- Closes the opening of a gear cap on a robot joint, and carries the outer end of the gear's input shaft.
- Datum: the cap's outer face, z outward.
- Cap: 51 mm opening through a 6 mm wall; four M3 threads on a 62 mm circle.
- Shaft bearing: 10 × 22 × 6 mm, from z −5 to z 1. The shaft pushes it outward.
- Shaft seal: 10 × 17 × 3 mm, outside the bearing.
- A pulley's back face turns at z 5, and its belt runs across the cover from z 6.
- Sideways belt pull about 50 N at the peak, plus pretension; up to 2,250 rpm.
- Grease inside must stay inside.
- Two per arm, 1,200 a year.

Bearing, seal and cap must share one centre, so this is a turned part: spigot, bearing seat and seal seat are cut in one chucking from 6061.

The spigot is 5 mm long and fits the 51 mm opening with 0.04 mm of play. A groove round it, 1.15 mm deep, squeezes a 1.5 mm O-ring against the cap. The 22 mm seat ends in a shoulder at z 1, which takes the shaft's outward push. Beyond it the bore narrows to 17 mm for the seal.

The flange is 4.5 mm thick, which leaves 0.5 mm to the pulley. The four M3 holes are countersunk, which leaves the face behind the belt flat. The outside is 72 mm, 5 mm beyond the screws' circle.

The model, in CadQuery:

```python
"""Input cover."""

import cadquery as cq

PILOT_PLAY = 0.04
CLEARANCE = {2: 2.4, 2.5: 2.9, 3: 3.4, 4: 4.5, 5: 5.5, 6: 6.6, 8: 9, 10: 11}
COUNTERSINK = {2.5: 5.6, 3: 6.72, 4: 8.96, 5: 11.2}  # ISO 10642
BEARINGS = {  # bore, outside, width
    "684": (4, 9, 4), "686": (6, 13, 5), "696": (6, 15, 5), "6805": (25, 37, 7), "6806": (30, 42, 7), "6809": (45, 58, 7),
    "6812": (60, 78, 10), "6900": (10, 22, 6), "6901": (12, 24, 6), "3001": (12, 28, 12), "71914": (70, 100, 16),
}
TIGHT_OUTSIDE = {"71914": 0.03, "6806": 0.02, "3001": 0.015, "6901": 0.012, "686": 0.006, "684": 0.006}
SEALS = {"71914": (80, 100, 10), "6900": (10, 17, 3), "696": (6, 10, 2)}  # beside each bearing: shaft, seat, width


def seat_d(bearing):
    return BEARINGS[bearing][1] - TIGHT_OUTSIDE.get(bearing, 0)


WAVE = {20: dict(ring_at=21.5, ring_h=7.5)}
WAVE_OPENING = {25: 64, 20: 51, 14: 35}  # in each cap: the wave generator goes in through it, after the splines are meshed
O_RING_GROOVE = {2: (2.8, 1.5), 1.5: (2.1, 1.15)}  # cord: width, depth
FRAME_Y = 78
HUB_SEAT_Y = 49
HUB_FLOOR = 9
HUB_RECESS = 1
FLEXSPLINE_Y = HUB_SEAT_Y + HUB_FLOOR - HUB_RECESS
CAP_WALL = 6
CAP_BEARING_Y = 87
INPUT_COVER_D, INPUT_COVER, INPUT_COVER_HOLES = 72, 4.5, (62, 4)  # holes: bolt circle, count
RING_FACE_Y = FLEXSPLINE_Y + WAVE[20]["ring_at"] + WAVE[20]["ring_h"]


def groove(radius, z, cord):
    """Corners of an O-ring groove round a spigot, in rising z."""
    width, depth = O_RING_GROOVE[cord]
    return [(radius, z - width / 2), (radius - depth, z - width / 2), (radius - depth, z + width / 2), (radius, z + width / 2)]


def pilot(diameter):
    """The radius of a spigot that slides into a bore of that diameter."""
    return (diameter - PILOT_PLAY) / 2


CAP_TOP = RING_FACE_Y + CAP_WALL - FRAME_Y
COVER_SPIGOT = CAP_WALL - 1

size = 20
bearing = "6900"
face = CAP_BEARING_Y - FRAME_Y - CAP_TOP  # the bearing's face above the cap
thick = INPUT_COVER
bolt_circle, count = INPUT_COVER_HOLES

# Closes a cap's opening, and carries the input shaft's outer bearing and its seal; z = 0 lies on the cap.
spigot = pilot(WAVE_OPENING[size])
seat = seat_d(bearing) / 2
seal = SEALS[bearing][1] / 2
shoulder = face + BEARINGS[bearing][2]

section = [
    (seat, -COVER_SPIGOT), (spigot, -COVER_SPIGOT), *groove(spigot, -COVER_SPIGOT / 2, 1.5),
    (spigot, 0), (INPUT_COVER_D / 2, 0), (INPUT_COVER_D / 2, thick),
    (seal, thick), (seal, shoulder), (seat, shoulder),
]

result = (
    cq.Workplane("XZ")
    .polyline(section).close()
    .revolve(360, (0, 0, 0), (0, 1, 0))
    .faces("<Z").edges(cq.selectors.RadiusNthSelector(0)).chamfer(0.3)
    .faces("<Z").edges(cq.selectors.RadiusNthSelector(-1)).chamfer(0.5)
    .faces(">Z").edges(cq.selectors.RadiusNthSelector(0)).chamfer(0.3)
    .faces(">Z").edges(cq.selectors.RadiusNthSelector(-1)).chamfer(0.5)
    .faces(">Z").workplane(origin=(0, 0, thick))
    .polarArray(bolt_circle / 2, 0, 360, count)
    .cskHole(CLEARANCE[3], COUNTERSINK[3], 90)
)
```
